Each end of the vehicle has a contact bumper: a hollow rubber profile, 1,470 mm long and 42 mm high, that cannot hold a screw. It needs a backing that it can be bonded to and that bolts to the vehicle. The profile's back can be recessed up to 10 mm deep to take it, and rubber should still cover it on every side.

The vehicle's end is flat: a 6 mm frame under 2 mm of sheet. Six 7 mm holes run through both, on one line, at ±175, ±420 and ±670 mm from the middle. The outside is covered by rubber once bonded, so the M6 screws must come from inside the vehicle. The bumper's 5 mm cable leaves at -145 mm through an 11 mm hole.

It works indoors, on dry floors. Forty a year.

The screws come from behind and nobody can reach a nut under the rubber, so the threads must be in the backing itself. That makes it a flat steel bar with six tapped M6 holes on the given line.

It is 8 mm thick. An M6 x 16 screw passes 8 mm of frame and sheet and has 8 mm left, so it fills the thread and ends flush without pressing on the rubber. The bar also fits the 10 mm recess.

The length is 1,410 mm, which leaves 30 mm of rubber beyond each end and 35 mm of steel outside the last screw. The height is 26 mm, so 8 mm of rubber covers it above and below.

One 11 mm hole at -145 mm passes the cable. The bar is cut by laser from S235, tapped, and zinc plated against rust.

The part in CadQuery (millimetres):

```python
"""Bumper carrier."""

import cadquery as cq

BUMPER_L = 1470
CARRIER_H = 26
CARRIER_T = 8
BUMPER_LEAD_Y = -145
BUMPER_SCREW_YS = (-670, -420, -175, 175, 420, 670)
LEAD_HOLE = 11  # passes the bumper's 5 mm cable

result = (
    cq.Workplane("XY")
    .rect(BUMPER_L - 60, CARRIER_H)
    .extrude(CARRIER_T)
    .pushPoints([(BUMPER_LEAD_Y, 0)])
    .circle(LEAD_HOLE / 2)
    .cutThruAll()
    .pushPoints([(y, 0) for y in BUMPER_SCREW_YS])
    .circle(6 / 2)
    .cutThruAll()
)
```
